This cover closes the left side of a robot's shoulder against oil mist and knocks. From the turning axis and the table (x forward, y left, z up), the casting offers a flat rim at y = 74, rounded at about 62 mm radius about (x 40, z 325), and a ledge at z = 197 of 93 mm radius, both with 0.7 mm of squeezed foam; M3 threads lie at x, z = (73, 373.5), (94.5, 304), (58, 255), (46, 205), (−46, 205), (−42.5, 285) and (−11.5, 352.5). Motor and moving cables reach y = 83, and y = 105 is the outer limit. A flush lid, 1.5 mm thick on 0.7 mm foam, closes a 34 mm inspection hole at (31, 305); its ends have radii of 35 mm about (38, 322) and 17 mm about (13, 262), and its four M3 screws lie 23 mm above, below, ahead of and behind the hole's centre. Yearly need: 400.

I mould this cover in ABS: it is a curved shell with screw seats and bosses, which sheet forming would need extra pieces for. Everything draws along y, so a two-plate mould without slides is enough.

The 2.5 mm shell continues the casting's curve and stands 18.5 mm above the foam on the rim, out to y = 93.2. Its inner face, near y = 91, clears the cables by about 8 mm.

The seven screws sit in notches that open to the edge, so their holes stay outside the sealed room. Each notch is 6.6 mm wide for a 5.5 mm head, with its seat 4 mm above the foam.

The lid lies in a 2.2 mm recess, the sum of lid and foam, with 0.3 mm of play round it. The wall steps inwards there and keeps 2.3 mm under the lid, but only about 1.7 mm at the step itself. Plastic threads would wear with repeated opening, so four bosses take brass M3 inserts; they end near y = 84.7, still clear of the cables.

The model, in FreeCAD:

```python
"""Left shoulder cover, drawn without the foam on the rim: once fitted, it lies 0.7 mm further out along y."""

import math
import FreeCAD as App
import Part
from FreeCAD import Vector

SHOULDER = (40, 325)  # axis 2: ahead of axis 1, above the floor
COVER_WALL = 2.5
GASKET = 0.7
STOCK = 2
DRAFT = 1.2
CLEARANCE = {2.5: 2.9, 3: 3.4, 4: 4.5, 5: 5.5, 8: 9, 10: 11}
SKIRT_R = 93
TURRET_BOTTOM = 173
LEDGE = 197
SHOULDER_RIM = 74
TURRET_ROWS = [(0, 64.5, 86, 68, -58, -82, 1), (20, 64, 84, 67.5, -57.5, -80.5, 1), (38, 63.7, 79, 67, -56, -76, 1), (55, 63.4, 71, 66, -53, -69, 1),
               (69, 63, 61, 64.5, -49, -60, 1), (80, 61, 50, 59, -42, -48, 0.9), (88, 52.5, 36, 47, -29, -32, 0.6), (92.5, 40, 19, 31, -11, -12, 0.3)]
TURRET_FRONT_Z, TURRET_BACK_Z = (228, 255), (290, 250)
SHOULDER_SCREWS = [(73, 373.5), (94.5, 304), (58, 255), (46, 205), (-46, 205), (-42.5, 285), (-11.5, 352.5)]
LID_ENDS, LID_CENTRE, LID_SCREW_R, LID_THICK, LID_HOLE_D = [((38, 322), 35), ((13, 262), 17)], (31, 305), 23, 1.5, 34  # service lid in the left cover
NOTCH_D, LID_INSERT = 6.6, (4, 4)
COVER_SEATS = {"shoulder": 4, "arm": 5, "back": 3, "forearm": 2}


def polar(r, angle, centre=(0, 0)):
    return centre[0] + r * math.cos(math.radians(angle)), centre[1] + r * math.sin(math.radians(angle))


def oval(y, a, ra, b, rb):
    """Two circles and the tangents between them, about points (x, z)."""
    along = math.degrees(math.atan2(b[1] - a[1], b[0] - a[0]))
    spread = math.degrees(math.acos((ra - rb) / math.dist(a, b)))
    spots = (polar(ra, along + spread, a), polar(ra, along + 180, a), polar(ra, along - spread, a),
             polar(rb, along - spread, b), polar(rb, along, b), polar(rb, along + spread, b))
    p, back, q, r, front, s = [Vector(x, y, z) for x, z in spots]
    return Part.Wire([Part.Arc(p, back, q).toShape(), Part.LineSegment(q, r).toShape(),
                      Part.Arc(r, front, s).toShape(), Part.LineSegment(s, p).toShape()])


def prism(outline, height):
    return Part.Face(outline).extrude(Vector(0, height, 0))


def rod(d, start, end, at):
    return Part.makeCylinder(d / 2, abs(end - start), Vector(at[0], min(start, end), at[1]), Vector(0, 1, 0))


def cone(d, start, end, at, draft=1.5):
    """A boss or pin, d across at its start, that narrows towards its end."""
    length = abs(end - start)
    direction = Vector(0, 1 if end > start else -1, 0)
    return Part.makeCone(d / 2, d / 2 - length * math.tan(math.radians(draft)), length, Vector(at[0], start, at[1]), direction)


def block(x0, x1, y0, y1, z0, z1):
    return Part.makeBox(x1 - x0, y1 - y0, z1 - z0, Vector(x0, y0, z0))


def turret_outline(row, side, wall=0):
    y, radius, front_low, front_high, back_high, back_low, share = row
    y, by = y * (1 - wall / TURRET_ROWS[-1][0]), wall * share
    chord = math.sqrt((SKIRT_R - wall) ** 2 - y ** 2)
    bottom = TURRET_BOTTOM - 2 * STOCK + y * math.tan(math.radians(DRAFT)) - wall
    points = [(chord, bottom), (chord, 183), (chord, LEDGE), (front_low - by, TURRET_FRONT_Z[0]), (front_high - by, TURRET_FRONT_Z[1]),
              *(polar(radius - by, a, SHOULDER) for a in (-38, -15, 10, 35, 60, 85, 110, 135, 158)),
              (back_high + by, TURRET_BACK_Z[0]), (back_low + by, TURRET_BACK_Z[1]), (-chord + 1, 212), (-chord, 190), (-chord, bottom)]
    points = [Vector(x, side * y, z) for x, z in points]
    run = (0, 13, 27, 59, 88, 124, 149, 176, 203, 230, 257, 284, 311, 336, 402, 446, 485, 507, 528)
    spline = Part.BSplineCurve()
    spline.interpolate(Points=points, Parameters=[float(t) for t in run])
    return Part.Wire([spline.toShape(), Part.LineSegment(points[-1], points[0]).toShape()])


def turret_skin(wall=0):
    """Turret and shoulder covers as one body; with a wall, the room inside."""
    outlines = [turret_outline(row, 1, wall) for row in TURRET_ROWS[:0:-1]]
    outlines += [turret_outline(row, -1, wall) for row in TURRET_ROWS]
    return Part.makeLoft(outlines, True, False, False, 8)


def notch(spot, angle, d, start, end):
    """Room for a screw, open to the rim."""
    slim = d / 2 + (end - start) * math.tan(math.radians(2))
    return Part.makeLoft([oval(SHOULDER_RIM + h, spot, r, polar(12, angle, spot), r) for h, r in ((start, d / 2), (end, slim))], True, True)


def service_lid_outline(y, by=0):
    (head, big), (tail, small) = LID_ENDS
    return oval(y, head, big - by, tail, small - by)


def lid_spots():
    return [polar(LID_SCREW_R, k * 90, LID_CENTRE) for k in range(4)]


def shoulder_cover_bodies():
    """A moulded cover as its outer body and the room inside."""
    outwards = (56, -21, -15, 0, 180, 165, 152)
    screw_seat = COVER_SEATS["shoulder"]
    lid_seat = TURRET_ROWS[-1][0] - LID_THICK - GASKET

    outer = turret_skin().common(block(-120, 130, SHOULDER_RIM, 100, LEDGE + GASKET, 400))
    outer = outer.cut([notch(spot, angle, NOTCH_D, screw_seat, 25) for spot, angle in zip(SHOULDER_SCREWS, outwards)])
    outer = outer.cut([cone(CLEARANCE[3] + 0.15, SHOULDER_RIM + screw_seat + 1, SHOULDER_RIM - 1, spot, 0.7) for spot in SHOULDER_SCREWS])
    outer = outer.cut(prism(service_lid_outline(lid_seat, -0.3), 4))
    outer = outer.cut([rod(LID_INSERT[0], lid_seat + 1, lid_seat - LID_INSERT[1] - 1, spot) for spot in lid_spots()])
    outer = outer.cut(cone(LID_HOLE_D, lid_seat + 1, lid_seat - COVER_WALL + 0.2, LID_CENTRE))

    inner = turret_skin(COVER_WALL).common(block(-120, 130, SHOULDER_RIM - 1, 100, LEDGE - 15, 400))
    inner = inner.cut([notch(spot, angle, NOTCH_D + 1.5 * COVER_WALL, -2, 25) for spot, angle in zip(SHOULDER_SCREWS, outwards)])
    inner = inner.cut(prism(service_lid_outline(lid_seat - COVER_WALL + 0.2, -2), 4 + COVER_WALL - 0.2))
    inner = inner.cut([cone(8.5, lid_seat, lid_seat - LID_INSERT[1] - 2.3, spot, 3) for spot in lid_spots()])
    return outer, inner


def make_left_shoulder_cover():
    outer, inner = shoulder_cover_bodies()
    return outer.cut(inner).removeSplitter()


result = make_left_shoulder_cover()
Part.show(result)
```
